Four of these hold a drone's thin plastic canopy to its deck: 800 a year.

Take the screw's axis at deck level as datum, with y outward. An M3 screw comes up through the deck and stands 7.6 mm proud. The canopy's skirt is 1.2 mm ABS; its outer face is at y = 9 at deck level and leans outward by 4 mm in 25 mm of height. The canopy may not be pierced. Inward, beside two of the four lugs, a rib of the battery tray rises from the deck. Its face is at y = -4.7, and the lug slides past it as the canopy is lifted off.

Under the skirt's edge a foam seal lies on the deck, from y = 5 to 9 and 1.5 mm thick when free. The skirt's edge ends 1 mm above the deck and squeezes the seal to that. The lug must set the canopy's height, so that the seal is always squeezed alike. Canopy and hatch weigh about 0.3 kg and shake with the rotors. The canopy comes off for service, from below.

The screw has to hold a shell that can't be pierced, so the lug is bonded to the skirt's inside and takes the screw from below.

- Its foot stands directly on the deck. Tightening the screw therefore stops on the lug, and the foam is squeezed by a set amount.
- The back slopes with the skirt and leaves 0.1 mm for glue. It is 16 mm long and about 12 mm high, some 200 mm² of bond.
- Below 1.8 mm the back is cut away to y = 4.7, so the lug passes over the 1.5 mm seal and stops 0.3 mm short of it.
- A 4 mm hole, 8.5 mm deep, takes a threaded insert, melted in from below, and clears the screw's 7.6 mm. The thread then survives repeated service.
- The inner face, at y = -4, clears the tray's rib by 0.7 mm. Printed parts vary by about 0.3 mm, so with the face at y = -4.5, only 0.2 mm from the rib, the two could rub. Beside the insert's hole there is still 2 mm of wall.

PA12 printed from powder gives the sloping back without a mould, and several hundred small lugs fit in few builds.

CAD program (CadQuery, mm):

```python
"""Canopy lug. From its screw; the sloping back is bonded to the canopy's skirt."""

import cadquery as cq

TUBE = 20
TUBE_Z = 271  # axis of the arms and the boom
PLATE_T = 1.2
ROOF = TUBE_Z + TUBE / 2
DECK = ROOF + PLATE_T
BAND_GAP = 0.3
DECK_SEAL = (4, 1.5, 1)  # under the canopy's rim, across the seam of band and upper plate: wide, thick, and as it is squeezed
LUG_POSTS = [(-40, 55), (52, 55)]  # the canopy's screws run through these
CANOPY = [
    (DECK, -250, 24, -200, 60, -112, 117, 64, 20, 161),
    (307, -247, 24, -198, 62, -112, 119, 68, 20, 162),
    (325, -241, 23, -194, 59, -114, 110, 65, 20, 165),
    (339, -233, 22, -189, 56, -116, 102, 62, 20, 172),
    (351, -222, 21, -182, 52, -118, 94, 60, 20, 185),
    (365, -202, 20, -168, 49, -120, 82, 58, 20, 198),
    (380, -176, 19, -150, 44, -120, 67, 54, 19, 199),
    (390, -153, 17, -133, 37, -111, 56, 49, 17, 190),
    (398, -131, 15, -116, 30, -98, 47, 42, 15, 158),
    (404, -112, 13, -101, 24, -88, 38, 34, 13, 129),
]
CANOPY_WALL = 1.2
BOND, LUG = 0.1, (16, 14)

(long, high), (skirt, crease) = LUG, CANOPY[:2]
back = skirt[7] - CANOPY_WALL - BOND - LUG_POSTS[0][1]
lean = (crease[7] - skirt[7]) / (crease[0] - skirt[0])
foot, over = skirt[7] - DECK_SEAL[0] - BAND_GAP - LUG_POSTS[0][1], DECK_SEAL[1] + BAND_GAP

lug = (
    cq.Workplane("YZ")
    .polyline([(-4, 0), (foot, 0), (foot, over), (back + lean * over, over), (back + lean * high, high), (back - 1, high), (-4, 9)])
    .close()
    .extrude(long / 2, both=True)  # its inner face clears the battery tray's rib
    .faces("<Y")
    .edges(">Z")
    .fillet(2)
)
lug = lug.cut(cq.Workplane("XY").circle(4 / 2).extrude(8.5))

result = lug
```
